- Tie between two rod ends that keeps a robot's wrist level; it runs beside the forearm.
- The eyes must stand 728 mm apart, and the fitter must trim this without taking an eye off its pin.
- Rod ends: male M22 x 1.5, one right-hand and one left-hand, with studs that end 84 mm from the eye's centre. Each has an 11 mm lock nut, which ends 59 mm from that centre.
- Pushes and pulls with up to 0.9 kN.
- Its weight hangs on the shoulder drive, which has little torque to spare.
- Dusty hall. 200 a year.

Two ball-ended eyes put only push and pull into the rod, so a tube is the right section. It is 728 - 2 × 59 = 610 mm long, Ø30 with a 5 mm wall. Over 728 mm it buckles at about 42 kN, far above 0.9 kN. The threads, not the load, set its size.

In 6061 it weighs about 0.65 kg; steel would be nearly three times that, and the shoulder has to carry it.

Each end is threaded M22 x 1.5 over 32 mm, one left-hand. The studs enter by 25 mm, which leaves 7 mm for trimming inward. Turning the rod moves both eyes at once, 3 mm a turn, and the lock nuts then hold it. Flats 27 mm across at both ends take a spanner. Tube stock needs only turning, threading and milling of the flats.

The model, in CadQuery:

```python
"""Upper rod."""

import cadquery as cq

FOREARM_LENGTH = 728
ROD_D, ROD_WALL, ROD_END_GAP, ROD_FLATS, ROD_THREAD_LENGTH = 30, 5, 59, (27, 40), 32
EYE_BORE = 22


def rod_profile(centres):
    half, r = centres / 2 - ROD_END_GAP, ROD_D / 2
    end = [
        (r, half - 1),
        (r - 1, half),
        (EYE_BORE / 2, half),
        (EYE_BORE / 2, half - ROD_THREAD_LENGTH),
        (r - ROD_WALL, half - ROD_THREAD_LENGTH),
    ]
    return end + [(x, -y) for x, y in end[::-1]]


centres = FOREARM_LENGTH

half = centres / 2 - ROD_END_GAP
rod = cq.Workplane("XZ").polyline(rod_profile(centres)).close().revolve(360, (0, 0, 0), (0, 1, 0))

for side in (-1, 1):
    for end in (-1, 1):
        flat = cq.Workplane("XY").box(2 * ROD_D, ROD_D, ROD_FLATS[1] + 1)
        rod = rod.cut(flat.translate((0, side * (ROD_FLATS[0] + ROD_D) / 2, end * (half - (ROD_FLATS[1] - 1) / 2))))

result = rod
```
